A printing head weighing 30 N runs along a cross beam, which travels on two rails 1360 mm apart. 150 beams a year.

Datum: the beam's middle; x right, z up from mid-height, in mm.

- Front: steel rail 15 wide, 1170 long, centred at x = 50, twenty M4 at 60 pitch; it needs a flat bed and a straight line to lie against. Idler mount, M5 on 40 x 30 about x = -605; its tensioner, M4 at x = -664, z = ±9. Motor mount, M5 on 28 x 34 about x = 663. Travel buffers at (-546, 20), M5, and at (646, 0), screwed into the motor mount, with the tip of its M5 stud reaching 3 mm into the beam.
- Underneath: end plates, M5 at x = ±632 and ±652, 16 apart. The left one lets the beam slide.
- Top: cable tray, M4 at x = -645, -33, 220, 500; switch bracket, M4 at x = 610, 16 apart.
- Belt clamps begin at x = ±700.
- The chamber warms by 50 K. Sag under the head: below 0.2 mm.

Warmth decides the material. Over the 1170 mm steel rail, an aluminium beam would grow 1170 x 11e-6 x 50 = 0.64 mm more than the rail and bow. A steel beam grows with it, so I use S235 tube, 40 x 60 x 4 mm, sawn to length.

It stands on edge. As the head crosses, it sags 30 x 1360³ / (48 x 210,000 x 320,000) = 0.02 mm, a tenth of what is allowed.

The length of 1370 mm carries the tensioner at one end and the motor mount at the other, and stays 15 mm clear of the belt clamps.

Tube as bought isn't flat enough for a rail. It may also bow by 0.15% of its length, 1370 x 0.0015 = 2 mm, which a 0.5 mm cut can't clean up. So it is straightened and stress-relieved first, and its front must then lie true within 0.3 mm; then 0.5 mm is milled off the whole front. The wall left there is 3.5 mm, five turns of an M4 thread. Two reamed holes, 960 mm apart, take 2.5 mm dowels on which the rail lies. They set its height and direction, but don't straighten it: at 0.0143 N/mm it hangs 5 x 0.0143 x 960⁴ / (384 x 210,000 x 3500) = 0.2 mm low between them, as much as the whole sag allowed. So a straightedge is clamped along the rail's top, over both dowels, and the rail is pressed up to it while its screws are tightened. All other holes are drilled and most tapped in the wall, then the beam is powder coated with its front, the end plates' seats and all threads masked.

CAD program (build123d, mm):

```python
"""Beam. Steel, so that it grows as its rail and the frame do; its front is skimmed flat for the rail."""

from build123d import *

T = 1.5
CLEAR = {3: 3.4, 4: 4.5, 5: 5.5, 6: 6.6}  # clearance holes, ISO 273 medium
DOWEL_D = 2.5
PAD_T = 10
FRAME_TOP = 1358
NOZZLE = (600, -500, 1280)  # where the nozzle is parked, in the machine's coordinates
X_TRAVEL = 1100
TENSIONER = (12, 30, 15)
TENSIONER_SCREWS = 18
TENSIONER_GAP = 4
X_DRAW_RIB = 14
RAIL_W = 15
RAIL_PITCH = 60
X_RAIL_HOLES = 20
X_RAIL_MID = NOZZLE[0] - X_TRAVEL / 2
BLOCK_H = 28
BEAM_L, BEAM_W, BEAM_H, BEAM_WALL, BEAM_R, BEAM_SKIM = 1370, 40, 60, 4, 5, 0.5
END_PLATE_T = 8
BEAM_SCREWS = [(x, y) for x in (632, 652) for y in (-8, 8)]
BUFFER_D = 12
X_BUFFER_RISE = 20
RAIL_DOWELS = 960
X_IDLER_X = -605
X_MOUNT_W = 70
X_MOUNT_HOLES = (40, 30)
X_MOTOR_FOOT_X = 663
X_MOTOR_FOOT_HOLES = (28, 34)
RAIL_Z = FRAME_TOP + PAD_T
BEAM_Z = RAIL_Z + BLOCK_H + END_PLATE_T
X_DRAW_X = X_IDLER_X - X_MOUNT_W / 2 - X_DRAW_RIB - TENSIONER_GAP - TENSIONER[0] / 2
HEAD_W = 80
HEAD_T = 6
HEAD_Y = 14
BEAM_Y = NOZZLE[1] + HEAD_Y + HEAD_T + BLOCK_H + BEAM_W / 2
X_BUFFERS = [X_RAIL_MID + s * (X_TRAVEL + HEAD_W + BUFFER_D) / 2 for s in (-1, 1)]
SENSOR_GAP = 2
X_SENSOR_AT = (610, BEAM_Y - BEAM_W / 2 + SENSOR_GAP / 2, 1481)
X_SENSOR_SCREWS = 16
CHAIN_END = 30
CHAIN_HOLES = 28
X_TROUGH_SCREWS = (-645, 220, 500)
X_CHAIN_AT = (-18, BEAM_Y + 15, BEAM_Z + BEAM_H + T)
XP = (1, 0, 0)
YP = (0, 1, 0)
UP = (0, 0, 1)
DOWN = (0, 0, -1)
BOTH = (-1, 1)
CUT = Mode.SUBTRACT
ON_BASE = (Align.CENTER, Align.CENTER, Align.MIN)


def at(point, way=UP, across=None):
    """The place at a point, with its z axis along way and its x axis along across."""
    return Location(Plane(origin=point, x_dir=across or (YP if way[0] else XP), z_dir=way))


def four(a, b, u=0, v=0):
    """The corners of a rectangle a by b about (u, v)."""
    return [(u + i * a / 2, v + j * b / 2) for i in BOTH for j in BOTH]


def span(length, middle=0):
    return middle - length / 2, middle + length / 2


def row_of(count, pitch, middle=0):
    return [middle + (k - (count - 1) / 2) * pitch for k in range(count)]


def block(xs, ys, zs, mode=Mode.ADD):
    with Locations((sum(xs) / 2, sum(ys) / 2, sum(zs) / 2)):
        Box(abs(xs[1] - xs[0]), abs(ys[1] - ys[0]), abs(zs[1] - zs[0]), mode=mode)


def boss(d, length, points=((0, 0, 0),), way=UP, mode=Mode.ADD):
    with Locations(*[at(p, way) for p in points]):
        Cylinder(d / 2, length, align=ON_BASE, mode=mode)


def drill(d, depth, points=((0, 0, 0),), way=UP):
    boss(d, depth, points, way, CUT)


def prism(sketch, axis, ends, mode=Mode.ADD):
    """Extrudes a sketch along an axis. Its coordinates are (y, z) along X, (x, z) along Y and (x, y) along Z."""
    plane, way = {"X": (Plane.YZ, XP), "Y": (Plane.XZ, YP), "Z": (Plane.XY, UP)}[axis]
    start = Pos(Vector(way) * min(ends)) * plane.location
    extrude([f.moved(start) for f in sketch.faces()], amount=abs(ends[1] - ends[0]), dir=way, mode=mode)


def oblong(w, h, r, centres=((0, 0),)):
    """Rectangles with round corners; with r half the height or width, slots."""
    with BuildSketch() as face:
        with Locations(*centres):
            if 2 * r < min(w, h):
                RectangleRounded(w, h, r)
            else:
                SlotOverall(max(w, h), min(w, h), rotation=0 if w > h else 90)
    return face.sketch


X_RAIL_SCREWS = row_of(X_RAIL_HOLES, RAIL_PITCH, X_RAIL_MID)
X_IDLER_SCREWS, X_MOTOR_SCREWS = four(*X_MOUNT_HOLES, X_IDLER_X), four(*X_MOTOR_FOOT_HOLES, X_MOTOR_FOOT_X)

front = -BEAM_W / 2
with BuildPart() as p:
    for wall, mode in ((0, Mode.ADD), (BEAM_WALL, CUT)):
        prism(oblong(BEAM_W - 2 * wall, BEAM_H - 2 * wall, BEAM_R - wall, [(-BEAM_SKIM, 0)]), "X", span(BEAM_L), mode)
    block(span(BEAM_L), (front - BEAM_WALL, front), span(BEAM_H), CUT)
    drill(4, BEAM_WALL, [(x, front, 0) for x in X_RAIL_SCREWS], YP)  # rail bed 15
    drill(5, BEAM_WALL, [(x, front, z) for x, z in [(X_BUFFERS[0], X_BUFFER_RISE), *X_IDLER_SCREWS, *X_MOTOR_SCREWS]], YP)
    drill(CLEAR[6], BEAM_WALL, [(X_BUFFERS[1], front, 0)], YP)  # for the tip of the right buffer's stud
    drill(5, BEAM_WALL, [(s * x, y, -BEAM_H / 2) for s in BOTH for x, y in BEAM_SCREWS])
    drill(DOWEL_D, BEAM_WALL, [(x, front, -(RAIL_W + DOWEL_D) / 2) for x in span(RAIL_DOWELS, X_RAIL_MID)], YP)  # the rail lies on two dowels
    drill(4, BEAM_WALL, [(X_SENSOR_AT[0], y, BEAM_H / 2) for y in span(X_SENSOR_SCREWS)], DOWN)
    drill(4, BEAM_WALL, [(X_DRAW_X, front, z) for z in span(TENSIONER_SCREWS)], YP)
    drill(4, BEAM_WALL, [(x, X_CHAIN_AT[1] - CHAIN_HOLES / 2 - BEAM_Y, BEAM_H / 2) for x in (*X_TROUGH_SCREWS, X_CHAIN_AT[0] - CHAIN_END / 2)], DOWN)

result = p.part
```
